An 18 g motor lies in the open end of a small gearbox, and this part must keep it on its seat through knocks, yet come off by hand. Distances run from the gearbox's output axis toward the motor. Two lugs, 2 mm long, 4.6 mm wide and 3 mm high, stand at 31.5 mm on the case's flats, which are 8.7 mm above and below the motor's axis and end at 36.7 mm. Beyond them the motor's own flats are at ±7.55 mm, up to its end face at 50.5 mm, which has edges rounded to 2.5 mm and a round boss 9.8 mm across and 2 mm high. Solder tags leave one flat at 47 mm, 5.7 mm to each side of the middle. On one side a bracket leaves a bay 13 mm wide, open from 26 mm onward. Make 4,000 a year.

A hook that pupils can stretch with their fingers calls for something elastic, so this is a U moulded in TPU, 0.8 mm thick.

Its legs follow the motor's flats and step out over the case. Each ends in a 12 mm wide pad with a 4 x 5.6 mm window for the lug. The windows sit 0.5 mm nearer the motor than the lugs want, so the strap is always stretched: 0.5 mm over some 20 mm is 2.5%. At a modulus of about 40 MPa that pulls with up to 7 N in each leg, to be tested, against a motor that weighs under 0.2 N.

The legs are 8.8 mm wide and pass between the solder tags. Across the motor's end the strap widens to a ring of 15 mm with a 10 mm hole. The boss sits in it, so the strap can't slide off sideways. The inner corners have a 2.5 mm radius.

The part in CadQuery (millimetres):

```python
"""Motor strap."""

import cadquery as cq

BOX_T = 18.8
NECK_FLAT = 8.7
NECK_END = 36.7
LUG_X = 31.5
LUG_L = 2
MOTOR_X = 25.5
MOTOR_FLAT = 7.55
CAN_L = 20
CAP_L = 5
CAP_BOSS_D = 9.8
CAN_END = MOTOR_X + CAN_L
CAP_END = MOTOR_X + CAN_L + CAP_L
STRAP_T, STRAP_W, STRAP_PAD_W, STRAP_TIP, STRAP_RING_R, STRAP_BEND = 0.8, 8.8, 12, 28, 7.5, 2.5
STRAP_WINDOW = (4, 5.6)
STRAP_PULL = 0.5  # shorter than it sits, so that it draws the motor onto its seat


def mirrored(points):
    return [(x, -y) for x, y in reversed(points)]


def strap_inside(half_width, grow=0):
    """The room between the strap's legs: x from the output axis toward the motor, z from the motor's axis."""
    half = [(CAP_END + grow, MOTOR_FLAT + grow), (CAN_END, MOTOR_FLAT + grow), (NECK_END + 1, NECK_FLAT + grow), (STRAP_TIP, NECK_FLAT + grow)]
    return (
        cq.Workplane("XZ")
        .polyline(half + mirrored(half))
        .close()
        .extrude(half_width, both=True)
        .edges("|Y and >X")
        .fillet(STRAP_BEND + grow)
    )


pad = (
    cq.Workplane("XY")
    .box(NECK_END - STRAP_TIP, STRAP_PAD_W, 2 * (NECK_FLAT + STRAP_T))
    .edges("|Z")
    .fillet(1)
    .translate(((STRAP_TIP + NECK_END) / 2, 0, 0))
)
ring = (
    cq.Workplane("YZ")
    .workplane(offset=CAP_END - STRAP_BEND)
    .circle(STRAP_RING_R)
    .extrude(STRAP_BEND + STRAP_T)
)
window = cq.Workplane("XY").box(*STRAP_WINDOW, 2 * BOX_T).translate(
    (LUG_X + (STRAP_WINDOW[0] - LUG_L) / 2 + STRAP_PULL, 0, 0)
)
boss_hole = (
    cq.Workplane("YZ")
    .workplane(offset=CAP_END)
    .circle(CAP_BOSS_D / 2 + 0.1)
    .extrude(STRAP_BEND, both=True)
)

strap = (
    strap_inside(STRAP_W / 2, STRAP_T)
    .union(pad)
    .union(ring)
    .intersect(strap_inside(STRAP_PAD_W, STRAP_T))
    .cut(strap_inside(STRAP_PAD_W))
    .cut(window)
    .cut(boss_hole)
)

result = strap
```
